This link turns on a robot's pedestal and carries its shoulder, with z up the turning axis from the floor, x forward and y left. A reducer with a Ø110 flange and Ø70 boss seats from below at z = 216, and another from the left at y = 25 on the shoulder axis (x = 88, z = 330), each on twelve M4 on Ø102; a 65 × 7 bearing lies on that axis from y = −46 to −53, the pedestal ends at z = 203, and arm cheeks stand at y = ±55. A 24 mm cable bundle rises on z and leaves through the bearing; drives peak at 170 and 200 N m, a stop below (Ø8 dowel at x = 62.4, two M5 at radius 63.2, ±13°) takes 2.7 kN, 40 × 20 pads facing forward at x = 77, z = 254 and up at x = 3, z = 306.2 take up to 2.6 kN, a zeroing block sits at x = 76, z = 207 to 229 on two M4 (y = ±11, z = 221) and two Ø4 dowels (y = ±17, z = 213), and a Ø5 zeroing pin enters the drum's right face at x = 88, z = 286; 800 a year.

Two reducer seats at right angles have to be joined by a hollow that lets the cables turn the corner. I cast it in A356 with one sand core running from the lower seat through the neck to both ends of the drum. At 800 a year a pattern is affordable, and the drum is 109 mm inside behind a 70 mm bore, so a solid core could not come out.

Walls are about 8 mm, milled down to about 5 mm at the thinnest round the reducer flanges. Each reducer screws to a 10 mm ring, which gives its M4 screws up to 2.5 diameters of thread. At 200 N m each screw position carries 200 / (12 × 0.051) = 327 N. A 7 mm radius blends drum and neck.

The drum's faces are milled at y = 54.2 and −53.5, leaving 0.8 and 1.5 mm to the cheeks. The underside clears the pedestal by 1.2 mm. The bearing seat is 0.02 under size for a press fit. Cast bosses give the block and both pads milled faces.

The model, in CadQuery:

```python
"""Turret."""

import math
import cadquery as cq

SHOULDER = (88, 330)  # J2: ahead of J1, above the floor
DRAFT = 1.5
STOCK = 2
LEAD = 0.5
PITCH = {4: 0.7, 5: 0.8}
SEAT_TIGHT = 0.02


class SIZE_25:
    """A strain wave unit. Its small face lies on z = 0, its large flange ends at z = back."""
    flange = 110
    back = 30
    boss = 70
    large_circle = 102
    screws = 12
    screw = 4


BEARING_6810 = (50, 54, 65, 7)
DECK = 186
WELL = 140
J1_STOP_RADIUS = 63.2
J1_STOP_SCREW_ANGLE = 13
J1_STOP_DOWEL = (62.4, 0)
ZERO_PIN = (0, -44)  # from the J2 axis
TURRET_FOOT, DRUM, DRUM_NEAR, DRUM_FAR = 204.2, 62, -53.5, 54.2
TURRET_ROWS = [(200, 77.5, -77.5, 77.5, 2), (218, 74, -74, 74.5, 2), (245, 64.5, -64.5, 72, 2), (265, 58, -59, 77, 2), (280, 53, -53, 84, 2.3),
               (290, 45, -43, 88, 2.7), (296, 33, -29, 84, 2.8), (299, 17, -10, 72, 2.8), (299.8, 5, 8, 56, 2.8)]  # height, half width, back, front, fullness in front
NECK_BLEND, TURRET_WALL = 7, 8  # wall
NECK_ROOM = [(278, 52, -52, 84, 2.3), (286, 45, -44, 88, 2.6), (291, 34, -32, 84, 2.7), (293, 18, -14, 76, 2.7)]
ZERO_FACE, ZERO_BLOCK, ZERO_SCREWS = 76, (12, 42, 207, 229), (11, 221)  # block: thick, wide, from, to
ZERO_DOWELS = (17, 213)
J2_PAD, J2_REAR_PAD, J2_FRONT_PAD = (40, 20, 6), (3, 306.2), (77, 254)  # wide, long, thick; x and z of the middle of each seat
CHEEK = 55
BEARING_FLOOR = -46


def oblong(u0, u1, v0, v1, r, inset=0):
    """A rectangle with round corners."""
    return (
        cq.Sketch()
        .rect(u1 - u0 - 2 * inset, v1 - v0 - 2 * inset)
        .vertices()
        .fillet(r - inset)
        .moved(cq.Location(cq.Vector((u0 + u1) / 2, (v0 + v1) / 2, 0)))
    )


def parted_pad(x0, x1, z0, z1, half):
    """An outline extruded to both sides of the parting, with draft on each."""
    inset = half * math.tan(math.radians(DRAFT))
    sections = [oblong(x0, x1, z0, z1, 3, d).moved(cq.Location(cq.Vector(0, 0, at)))
                for at, d in ((-half, inset), (0, 0), (half, inset))]
    return cq.Workplane("XZ").placeSketch(*sections).loft(ruled=True)


def turn(points):
    """Revolves a half section (radius, height) about z."""
    return cq.Workplane("XZ").polyline(points).close().revolve(360, (0, 0, 0), (0, 1, 0))


def turn_drum(points):
    """Revolves a half section (radius, y) about the J2 axis."""
    return (
        cq.Workplane("XY", origin=(SHOULDER[0], 0, SHOULDER[1]))
        .polyline(points)
        .close()
        .revolve(360, (0, 0, 0), (0, 1, 0))
    )


def fit(d, deep):
    """The cutter of a seat with a lead, its mouth on z = 0."""
    r = d / 2
    return turn([(0, 0.5), (r + LEAD + 0.5, 0.5), (r, -LEAD), (r, -deep), (0, -deep)])


def blind(d, depth, drill, drilled):
    """The cutter of a blind hole, its mouth on z = 0. It ends in the drill's point."""
    r, core = d / 2, drill / 2
    return turn([(0, 0.5), (r, 0.5), (r, -depth), (core, -depth), (core, -drilled), (0, -drilled - 0.6 * core)])


def tap(d, depth):
    return blind(d, depth, d - PITCH[d], depth + 3 * PITCH[d])


def ream(d, depth):
    return blind(d, depth, d - 0.2, depth + 1)


def place(tool, plane, spots):
    """Copies of a cutter on the spots of a workplane."""
    return plane.pushPoints(spots).eachpoint(lambda loc: tool.val().moved(loc), True)


def oval(z, half, back, front, full):
    """A level section, widest at x = 0. full: 2 is an ellipse, 6 nearly square."""
    edges = []
    for high, power in ((front, full), (back, 2)):
        turns = [k * math.pi / 400 for k in range(401)]
        rise = [abs(math.sin(t)) ** (2 / power) if 0 < k < 400 else 0 for k, t in enumerate(turns)]
        fine = [cq.Vector(high * r, -half * math.copysign(abs(math.cos(t)) ** (2 / power), math.cos(t)), z)
                for t, r in zip(turns, rise)]
        run = [0]
        for a, b in zip(fine, fine[1:]):
            run.append(run[-1] + (b - a).Length)
        points = [fine[0]]
        for k in range(1, 12):
            s = run[-1] * k / 12
            i = sum(length <= s for length in run) - 1
            points.append(fine[i] + (fine[i + 1] - fine[i]) * ((s - run[i]) / (run[i + 1] - run[i])))
        points.append(fine[-1])
        ways = [cq.Vector(math.copysign(run[-1] / 12, way * high), 0, 0) for way in (1, -1)]
        edges.append(cq.Edge.makeSpline(points, tangents=ways, parameters=list(range(13)), scale=False))
    return cq.Wire.assembleEdges(edges)


def even(rows, count):
    """Rows at even steps, on curves that pass through the given ones without overshooting."""
    lengths = [math.hypot(b[0] - a[0], max(abs(v - u) for u, v in zip(a[1:4], b[1:4]))) for a, b in zip(rows, rows[1:])]
    rates = [[(v - u) / h for u, v in zip(a, b)] for a, b, h in zip(rows, rows[1:], lengths)]
    slopes = [rates[0], *([2 * p * q / (p + q) if p * q > 0 else 0 for p, q in zip(a, b)] for a, b in zip(rates, rates[1:])), rates[-1]]
    out = []
    for i in range(count):
        s, k = i * sum(lengths) / (count - 1), 0
        while k < len(lengths) - 1 and s > lengths[k]:
            s, k = s - lengths[k], k + 1
        t, h = s / lengths[k], lengths[k]
        out.append([(1 + 2 * t) * (1 - t) ** 2 * a + t * (1 - t) ** 2 * h * p + t * t * (3 - 2 * t) * b + t * t * (t - 1) * h * q
                    for a, b, p, q in zip(rows[k], rows[k + 1], slopes[k], slopes[k + 1])])
    return out


def sculpt(rows, count):
    """Lofts rows (height, half width, back, front, fullness in front)."""
    return cq.Workplane(obj=cq.Solid.makeLoft([oval(*row) for row in even(rows, count)]))


J1_STOP_HOLES = [(J1_STOP_RADIUS * math.cos(math.radians(a)), J1_STOP_RADIUS * math.sin(math.radians(a)))
                 for a in (-J1_STOP_SCREW_ANGLE, J1_STOP_SCREW_ANGLE)]
J1_BACK = DECK + SIZE_25.back
J2_BACK = CHEEK - SIZE_25.back
RING_25 = 10
NEAR_WALL = -43
ZERO_HOLES = [(s * ZERO_SCREWS[0], ZERO_SCREWS[1]) for s in (-1, 1)]
ZERO_DOWEL_HOLES = [(s * ZERO_DOWELS[0], ZERO_DOWELS[1]) for s in (-1, 1)]


def drum_plane(name, y):
    """A workplane across the J2 axis: XZ looks to -Y, ZX to +Y."""
    return cq.Workplane(name, origin=(SHOULDER[0], y, SHOULDER[1]))


def turret_skin():
    """Dome, neck and drum, parted on y = 0."""
    radius, slope = DRUM - 0.3, math.tan(math.radians(1.1))
    drum = turn_drum([(0, DRUM_NEAR - STOCK), (radius - 28 * slope, DRUM_NEAR - STOCK), (radius + 28 * slope, 0),
                      (radius - 28 * slope, DRUM_FAR + STOCK), (0, DRUM_FAR + STOCK)])
    # the neck, where the drum meets the dome
    neck = cq.selectors.BoxSelector((25, -50, 260), (100, 50, 302))
    return (
        sculpt(TURRET_ROWS, 20)
        .union(drum)
        .edges(neck)
        .fillet(NECK_BLEND)
        .union(parted_pad(55, ZERO_FACE + 2.5, ZERO_BLOCK[2] - 0.5, ZERO_BLOCK[3] + 0.5, ZERO_BLOCK[1] / 2))
        .union(parted_pad(55, J2_FRONT_PAD[0] + 2.5, J2_FRONT_PAD[1] - 12.5, J2_FRONT_PAD[1] + 24, J2_PAD[0] / 2 + 1.5))
        .union(parted_pad(J2_REAR_PAD[0] - 12.5, J2_REAR_PAD[0] + 12.5, 288, J2_REAR_PAD[1] + 2.5, J2_PAD[0] / 2 + 1.5))
    )


def turret_room():
    """One core from the J1 seat through the neck to both ends of the drum."""
    floor = J1_BACK + RING_25
    rows = [(floor, 71.3, -71.3, 73.5, 2), *TURRET_ROWS[2:4], *NECK_ROOM]
    near, inner = BEARING_6810[2] / 2 - 3.5, DRUM - TURRET_WALL + 0.5
    far_wall = J2_BACK - RING_25
    stop_x, stop_y = J1_STOP_HOLES[1]
    return (
        sculpt([(z, half - TURRET_WALL, back + TURRET_WALL, front - TURRET_WALL, full) for z, half, back, front, full in rows], 16)
        .cut(drum_plane("ZX", far_wall - 2).circle(DRUM - 1).extrude(70 - far_wall + 2))
        .cut(drum_plane("XZ", NEAR_WALL + 4).circle(DRUM - 1).extrude(70 + NEAR_WALL + 4))
        .cut(cq.Workplane("XY", origin=(stop_x, 0, floor - 1)).slot2D(2 * stop_y + 15, 15, 90).extrude(7))
        .union(turn_drum([(0, -CHEEK - STOCK), (near, -CHEEK - STOCK), (near, NEAR_WALL), (inner - 3, NEAR_WALL),
                          (inner, NEAR_WALL + 3), (inner, far_wall - 1), (inner - 1, far_wall), (0, far_wall)]))
    )


turret = turret_skin().cut(turret_room())

# underside and J1 reducer seat
j1_seat = cq.Workplane(cq.Plane((0, 0, J1_BACK), (1, 0, 0), (0, 0, -1)))
turret = (
    turret
    .cut(cq.Workplane("XY", origin=(0, 0, TURRET_FOOT)).rect(400, 400).extrude(-20))
    .cut(cq.Workplane("XY", origin=(0, 0, TURRET_FOOT - 0.5)).circle(WELL / 2 - 1).extrude(J1_BACK - TURRET_FOOT + 0.5))
    .cut(place(fit(SIZE_25.boss, RING_25 + 0.5), j1_seat, [(0, 0)]))
    .cut(
        cq.Workplane("XY", origin=(0, 0, J1_BACK - 0.5))
        .polarArray(SIZE_25.large_circle / 2, 180 / SIZE_25.screws, 360, SIZE_25.screws)
        .circle(SIZE_25.screw / 2)
        .extrude(RING_25 + 1)
    )
    .cut(place(tap(5, 9.5), j1_seat, J1_STOP_HOLES))
    .cut(place(ream(8, 10), j1_seat, [J1_STOP_DOWEL]))
)

# the reducer's seat in the far end of the drum and the bearing's in its near end
turret = (
    turret
    .cut(drum_plane("ZX", DRUM_FAR).circle(SIZE_25.flange / 2 + 9).extrude(STOCK + 1.5))
    .cut(drum_plane("ZX", J2_BACK).circle(SIZE_25.flange / 2 + 1).extrude(DRUM_FAR - J2_BACK + 0.5))
    .cut(place(fit(SIZE_25.boss, RING_25 + 0.5), drum_plane("ZX", J2_BACK), [(0, 0)]))
    .cut(
        drum_plane("ZX", J2_BACK + 0.5)
        .polarArray(SIZE_25.large_circle / 2, 180 / SIZE_25.screws, 360, SIZE_25.screws)
        .circle(SIZE_25.screw / 2)
        .extrude(-RING_25 - 1)
    )
    .cut(drum_plane("XZ", DRUM_NEAR).circle(SIZE_25.flange / 2 + 9).extrude(STOCK + 1.5))
    .cut(place(fit(BEARING_6810[2] - SEAT_TIGHT, BEARING_FLOOR - DRUM_NEAR), drum_plane("XZ", DRUM_NEAR), [(0, 0)]))
    .cut(place(ream(5, 5.5), drum_plane("XZ", DRUM_NEAR), [ZERO_PIN]))
)

# zero block face and pad seats
zero_face = cq.Workplane("YZ", origin=(ZERO_FACE, 0, 0))
turret = (
    turret
    .cut(zero_face.placeSketch(oblong(-30, 30, ZERO_BLOCK[2] - 9, ZERO_BLOCK[3] + 8, 10.5)).extrude(3.5))
    .cut(place(tap(4, 6.5), zero_face, ZERO_HOLES))
    .cut(place(ream(4, 4), zero_face, ZERO_DOWEL_HOLES))
    .cut(
        cq.Workplane("YZ", origin=(J2_FRONT_PAD[0], 0, 0))
        .placeSketch(oblong(-30, 30, J2_FRONT_PAD[1] - 17, J2_FRONT_PAD[1] + 11, 5.5))
        .extrude(3.5)
    )
    .cut(
        cq.Workplane("XY", origin=(0, 0, J2_REAR_PAD[1]))
        .placeSketch(oblong(J2_REAR_PAD[0] - 19, J2_REAR_PAD[0] + 14, -30, 30, 6.5))
        .extrude(3.5)
    )
)

result = turret
```
